Inside a robot's leg drive, a crossed roller bearing of 70 x 86 x 8 carries the output. This part keeps the bearing's outer ring against its shoulder in the housing. Depths are from the bearing's rear face, backward.

- Outer ring: 78.3 to 86 mm in diameter. The inner ring turns with the output, is 77.7 mm across and must not be touched.
- Housing: tapped M88 x 1 from depth 1 to 4.5 mm.
- The output's carrier, 75 mm across, turns inside the part.
- Planet gears sweep past at a depth of 5.1 mm.
- The bearing passes on a tilting moment of up to 170 N m.
- It is fitted from behind, before the gears go in, and runs in grease.
- Eight drives a robot, 80 parts a year.

A threaded ring presses on the outer race all round and uses the thread that the housing offers. It is turned from 7075 tube, complete but for two holes.

The bore is 79 mm: 0.65 mm a side clear of the inner race and 2 mm clear of the carrier. It still covers 3.5 mm of the outer race's width. At 4.5 mm thick the ring ends flush with the housing's thread, 0.6 mm short of the planets, and, less its chamfer, engages 2.8 mm of it.

As a couple across 82 mm, the tilting moment pushes with 170 / 0.082 = 2.1 kN on one side. If a third of the thread takes it, with half of its length solid metal, the shear is about 16 MPa.

There is no room for a hexagon or for slots that stand out, so two 2.1 mm holes take a pin spanner. Chamfers of 0.7 mm start the fine thread. Medium thread locker, put on the clean thread before any grease goes in, keeps the ring from working loose: 0.6 of a turn back would bring it against the planets.

The part in FreeCAD (millimetres):

```python
"""Large lock ring. z = 0 is the drive's output face; the bearing's rear face lies at z = -11, and depths run from there toward -z."""

import FreeCAD as App
import Part
from FreeCAD import Vector

journal = 70  # bore of the crossed roller bearing

BEARING_Z = -3
BEARING_WIDTH = 8
LOCK_RING = 4.5

bearing_od = journal + 2 * BEARING_WIDTH
lock_thread = bearing_od + 2

front, inner = BEARING_Z - BEARING_WIDTH, journal + 9
rear = front - LOCK_RING
chamfer = 0.7

profile = Part.makePolygon([
    Vector(inner / 2, 0, front),
    Vector(lock_thread / 2 - chamfer, 0, front),
    Vector(lock_thread / 2, 0, front - chamfer),
    Vector(lock_thread / 2, 0, rear + chamfer),
    Vector(lock_thread / 2 - chamfer, 0, rear),
    Vector(inner / 2, 0, rear),
    Vector(inner / 2, 0, front),
])
ring = Part.Face(profile).revolve(Vector(0, 0, 0), Vector(0, 0, 1), 360)

# for a 2 mm pin spanner
holes = [Part.makeCylinder(2.1 / 2, LOCK_RING + 2, Vector(x, 0, rear - 1))
         for x in (journal / 2 + 6.5, -journal / 2 - 6.5)]

result = ring.cut(holes)
Part.show(result)
```
